Between a vacuum pump's base plate and housing, we need a body to hold vacuum and shed heat. Without cooling water it must shed 70 W to a room at 35 °C.

Heights from the base plate's face:
- Base: spigot 173.92 x 3 mm, rubber ring's groove 177 to 185 mm across, eight M8 on 198 mm, the first 18° anticlockwise from the outlet, seen from above.
- Grooved sleeve inside: 164 mm outside, hung by a collar of 189.92 mm with its underside at 121.8 mm.
- Housing: 236 mm flange, underside at 138.5 mm, not touching; spigot 201.92 mm down to 129.5 mm, with a radial rubber ring; eight M8 on 218 mm. These screws press the collar down with 40 kN.
- Outlet: axis at 47 mm, seat 103 mm from the pump's axis, foot 58 mm square, bore 36 mm, four M5 46 mm apart.

A seized rotor twists it with 2.5 kN·m. Make 300 a year.

Shedding 70 W takes area. A plain skin of 236 x 138 mm has 0.10 m². Ten grooves, 11 mm deep, make it 0.25 m², but only moving air uses it all. In still air the warm layer on such a wall is over 10 mm thick and fills these level grooves, so little more than the plain skin counts: at about 8 W/m²K that is 0.8 W/K, or up to nearly 90 K over the room, about 120 °C. So the body as drawn needs a fan whenever it runs without cooling water. Air blown along the grooves at about 3 m/s gives some 8 W/m²K over the whole 0.25 m²: 2 W/K, or 35 K over the room. The body is turned from 6061-T6, which conducts well, and the grooves are plunged at 5 and 10 mm, widths of stock blades.

Behind the grooves 20 mm of wall remains for the M8 threads from below. The top 20 mm is left whole for the housing's threads.

The 174 mm bore leaves 5 mm round the sleeve for the outlet gas. Its ledge at 121.8 mm carries the collar at 40,000 / 4,250 = 9 MPa. The body stops at 138 mm, 0.5 mm short of the flange, so the ledge takes all the force.

The outlet's flat is milled 4 mm deeper than the grooves, so its seal lies on unbroken metal.

The part in CadQuery (millimetres):

```python
"""Finned body."""

import cadquery as cq

EDGE = 0.5
PITCH = {3: 0.5, 4: 0.7, 5: 0.8, 6: 1, 8: 1.25, 12: 1.75, 16: 2}
STUB_BORE, STUB_CORD = 42, 3
GLAND = {4: (5, 2.8), 3: (4, 2.25), 2: (2.7, 1.5), 1.5: (2, 1.15)}  # cord: width and depth of its groove
LEG_H = 70
BODY_D = 236
BODY_H = 138
BASE_T = 38
BODY_BORE = 174
BODY_PCD = 198
BODY_SCREWS = 8
BODY_TAP = (8, 16)  # taps: diameter and depth
FIN_ROOT, FIN_T, FOOT_BAND = 214, 5, 8
FIN_GAPS = [5] * 7 + [10] * 3
FIN_GROOVES = [(FOOT_BAND + sum(FIN_GAPS[:i]) + i * FIN_T, gap) for i, gap in enumerate(FIN_GAPS)]
Z_BODY = LEG_H + BASE_T
FLANGE_PCD = 218
FLANGE_SCREWS = 8
FLANGE_TAP = (8, 15)
FLANGE_SPIGOT = 202
FLANGE_SPIGOT_H = 9
BARREL_BORE = 190
Z_SHOULDER = 357
NOSE_H = 4
Z_PORT, PORT_FLAT, PORT_POCKET, PORT_CORNER, PORT_BORE = 155, 103, 64, 9, 36
FOOT_HOLES = 46
STUB_TAP = (5, 10)
LOWER = (2, 4, 6)  # stages: rows, height and gap
MIDDLE = (2, 6, 7.5)
UPPER = (2, 16, 13.5)
STATOR_T = 0.8
Z_STACK = Z_SHOULDER - NOSE_H - sum(rows * (height + gap) for rows, height, gap in (LOWER, MIDDLE, UPPER))
DRAG_COLLAR = 8
Z_DRAG_TOP = Z_STACK - LOWER[1] - LOWER[2] + STATOR_T
Z_LEDGE = Z_DRAG_TOP - DRAG_COLLAR


def tap_drill(tap):
    """Diameter and depth of the hole under a blind thread."""
    d, depth = tap
    pitch = PITCH[d]
    return round(d - pitch + 0.01, 1), depth + 1.6 * pitch


def tapped(places, tap, way=-1):
    """The tapped holes at these places, to cut; way is their direction along the normal."""
    d, thread = tap
    core, depth = tap_drill(tap)
    threads = places.circle(d / 2).extrude(way * thread)
    return threads.union(places.circle(core / 2).extrude(way * depth))


floor, ledge = BODY_H - FLANGE_SPIGOT_H - 1, Z_LEDGE - Z_BODY
outer, root = BODY_D / 2, FIN_ROOT / 2
bore, barrel, spigot = BODY_BORE / 2, BARREL_BORE / 2, FLANGE_SPIGOT / 2

profile = [(bore, ledge), (bore, EDGE), (bore + EDGE, 0), (outer - EDGE, 0), (outer, EDGE)]
for z, gap in FIN_GROOVES:
    profile += [
        (outer, z - EDGE), (outer - EDGE, z), (root, z),
        (root, z + gap), (outer - EDGE, z + gap), (outer, z + gap + EDGE),
    ]
profile += [
    (outer, BODY_H - EDGE), (outer - EDGE, BODY_H),
    (spigot + 1.5, BODY_H), (spigot, BODY_H - 1.5), (spigot, floor),
    (barrel + EDGE, floor), (barrel, floor - EDGE), (barrel, ledge),
]
body = cq.Workplane("XZ").polyline(profile).close().revolve(360, (0, 0, 0), (0, 1, 0))

# side port
port = cq.Workplane("YZ", origin=(PORT_FLAT, 0, Z_PORT - Z_BODY))
pocket = port.rect(PORT_POCKET, PORT_POCKET).extrude(BODY_D / 2).edges("|X").fillet(PORT_CORNER)
body = body.cut(pocket)
body = body.cut(port.circle(PORT_BORE / 2).extrude(-PORT_FLAT))

# the groove of the face seal
width, depth = GLAND[STUB_CORD]
groove = (
    port.circle((STUB_BORE + STUB_CORD + width) / 2)
    .circle((STUB_BORE + STUB_CORD - width) / 2)
    .extrude(-depth)
)
body = body.cut(groove)

# screw holes
stub_at = port.rarray(FOOT_HOLES, FOOT_HOLES, 2, 2)
flange_at = cq.Workplane("XY", origin=(0, 0, BODY_H)).polarArray(
    FLANGE_PCD / 2, 180 / FLANGE_SCREWS, 360, FLANGE_SCREWS
)
body_at = cq.Workplane("XY").polarArray(BODY_PCD / 2, 18, 360, BODY_SCREWS)
body = body.cut(tapped(stub_at, STUB_TAP))
body = body.cut(tapped(flange_at, FLANGE_TAP))
body = body.cut(tapped(body_at, BODY_TAP, way=1))

result = body
```
